Behind this door is the battery of a driverless stacker, which slides out sideways. Measure across from the hinge side of the opening, up from its lower edge, and inward from the wall's outer face.
- Opening 196 wide, 592 high; the door lies flush with the wall.
- The far side is the edge of a 10 mm upright plate, 3 mm inward, whose outer face is at 196 across.
- Three hinges with M5 threads, 13.25 across, at heights 77, 107, 385, 415, 485 and 515.
- The latch's catch, a 20 x 16 x 16 block, sits beyond the plate: from 202 across, 37 inward, height 313.
- The battery's plug, 116 across and about 447 up, must be visible with the door shut.
- It opens by 180 degrees, by hand.
- 150 a year.

The latch is round the corner from the opening, so the door has to reach past the upright plate. One blank of 3 mm S235 is laser-cut and its closing edge folded by 90 degrees, 3 mm clear of the plate's outer face. Most of the fold is trimmed to 21 mm and stiffens the long edge. At the latch a tongue 36 mm high reaches 51 mm inward, and the catch is welded to it.

The front is 589 mm high with 1.5 mm gaps at top, bottom and hinge side. It rests on the edge of the upright plate when shut. Six 5.5 mm holes take the hinge screws.

Seven slots, 8 mm wide and 20 mm apart, are cut in front of the plug. Their lengths run from 28 to 106 mm and back, in a diamond. They are cut with the blank and need no separate grille.

The model, in build123d:

```python
"""Door.

The hinge side of the opening is at x = -196, its lower edge at z = 367 and the wall's outer face at y = -455.
Across is +x, up is +z and inward is +y.
"""

import math
from collections import namedtuple
from build123d import *

SIDES = (-1, 1)
CUT = Mode.SUBTRACT
CLEAR = {3: 3.4, 4: 4.5, 5: 5.5, 6: 6.6, 8: 9, 10: 11, 12: 13.5, 16: 17.5}
WAY = {"+x": (1, 0, 0), "-x": (-1, 0, 0), "+y": (0, 1, 0), "-y": (0, -1, 0), "+z": (0, 0, 1), "-z": (0, 0, -1)}
BODY_HALF = 455
DOOR_X, DOOR_Z, DOOR_T, DOOR_GAP = -196, (367, 959), 3, 1.5
HINGE_ZS = (459, 767, 867)
HINGE_X = DOOR_X + DOOR_GAP / 2
HINGE_HOLE_X = 12.5
HINGE_HOLE_Z = 15
GRILLE_X, GRILLE_Z, GRILLE_PITCH, GRILLE_SLOTS = -98, 809, 20, (28, 55, 84, 106, 84, 55, 28)
LATCH_Y = -418
KEEPER_Z = (672, 688)


def at(x, y, z, way="+z"):
    """A place whose own z points the given way."""
    return Plane((x, y, z), x_dir=(0, 1, 0) if way[1] == "x" else (1, 0, 0), z_dir=WAY[way]).location


def point(axis, along, place):
    """The point at a place, given in the two other coordinates, along an axis."""
    k = "xyz".index(axis)
    return (*place[:k], along, *place[k:])


def about(middle, size):
    return middle - size / 2, middle + size / 2


def block(xs, ys, zs, mode=Mode.ADD):
    with Locations(tuple(min(span) for span in (xs, ys, zs))):
        Box(*(abs(b - a) for a, b in (xs, ys, zs)), align=Align.MIN, mode=mode)


def rounds(d, axis, span, places=((0, 0),), mode=Mode.ADD):
    with Locations(*(at(*point(axis, sum(span) / 2, place), "+" + axis) for place in places)):
        Cylinder(d / 2, abs(span[1] - span[0]), mode=mode)


def holes(d, axis, span, places=((0, 0),)):
    rounds(d, axis, span, places, CUT)


def across(y):
    """The x-z plane at y; extrusions from it run toward -y."""
    return Plane.XZ.offset(-y)


Strip = namedtuple("Strip", "plane start heading t steps")


def folded(plane, points, t, radius):
    legs = [Vector(b) - Vector(a) for a, b in zip(points, points[1:])]
    angles = [math.degrees(math.atan2(a.cross(b).Z, a.dot(b))) for a, b in zip(legs, legs[1:])]
    setback = [0, *((radius + t / 2) * math.tan(math.radians(abs(a) / 2)) for a in angles), 0]
    steps = []
    for k, leg in enumerate(legs):
        steps += [leg.length - setback[k] - setback[k + 1], *((radius, a) for a in angles[k:k + 1])]
    return Strip(plane, points[0], math.degrees(math.atan2(legs[0].Y, legs[0].X)), t, steps)


def station(path, index, share, left=0):
    """Point and heading, a share of the way through a step and so far to the left of the centre line."""
    here, way = Vector(path.start), Vector(1, 0).rotate(Axis.Z, path.heading)
    for k, step in enumerate(path.steps[:index + 1]):
        part = share if k == index else 1
        if isinstance(step, tuple):
            arm = way.rotate(Axis.Z, -90) * math.copysign(step[0] + path.t / 2, step[1])
            here, way = here - arm + arm.rotate(Axis.Z, step[1] * part), way.rotate(Axis.Z, step[1] * part)
        else:
            here += way * (step * part)
    return here + way.rotate(Axis.Z, 90) * left, way


def strip(path, level=0, side=0):
    """The section of a bent strip; with side (1 left, -1 right), the area that this face of it encloses."""
    with BuildSketch(path.plane.offset(level)) as sketch:
        with BuildLine():
            ends = []
            for left in ([side * path.t / 2] if side else about(0, path.t)):
                for k, step in enumerate(path.steps):
                    a, middle, b = (station(path, k, share, left)[0] for share in (0, 0.5, 1))
                    ThreePointArc(a, middle, b) if isinstance(step, tuple) else Line(a, b)
                ends.append((station(path, 0, 0, left)[0], b))
            for a, b in (ends if side else zip(*ends)):
                Line(a, b)
        make_face()
    return sketch.sketch


def bend(path, span, mode=Mode.ADD):
    extrude(strip(path, span[0]), span[1] - span[0], dir=path.plane.z_dir, mode=mode)


def plate(sketch, thickness, way, mode=Mode.ADD):
    extrude(sketch, thickness, dir=WAY[way], mode=mode)


def slot(length, width, plane, centre, rotation=0):
    with BuildSketch(plane) as sketch:
        with Locations(centre):
            SlotOverall(length, width, rotation=rotation)
    return sketch.sketch


def hinge_holes(side):
    return [(HINGE_X + side * HINGE_HOLE_X, z + s * HINGE_HOLE_Z) for z in HINGE_ZS for s in SIDES]


DOOR_FACE = -BODY_HALF + DOOR_T / 2
DOOR = folded(Plane.XY, [(DOOR_X + DOOR_GAP, DOOR_FACE), (1.5 * DOOR_T, DOOR_FACE), (1.5 * DOOR_T, LATCH_Y + 14)], DOOR_T, DOOR_T)

face = (-BODY_HALF, DOOR_T - BODY_HALF)
with BuildPart() as part:
    bend(DOOR, (DOOR_Z[0] + DOOR_GAP, DOOR_Z[1] - DOOR_GAP))
    for zs in ((DOOR_Z[0], KEEPER_Z[0] - 10), (KEEPER_Z[1] + 10, DOOR_Z[1])):
        block((0, 3 * DOOR_T), (LATCH_Y - 16, LATCH_Y + 16), zs, CUT)
    for k, length in enumerate(GRILLE_SLOTS):
        plate(slot(length, 8, across(face[1]), (GRILLE_X, GRILLE_Z + (k - 3) * GRILLE_PITCH)), DOOR_T, "-y", CUT)
    holes(CLEAR[5], "y", face, hinge_holes(1))

result = part.part
```
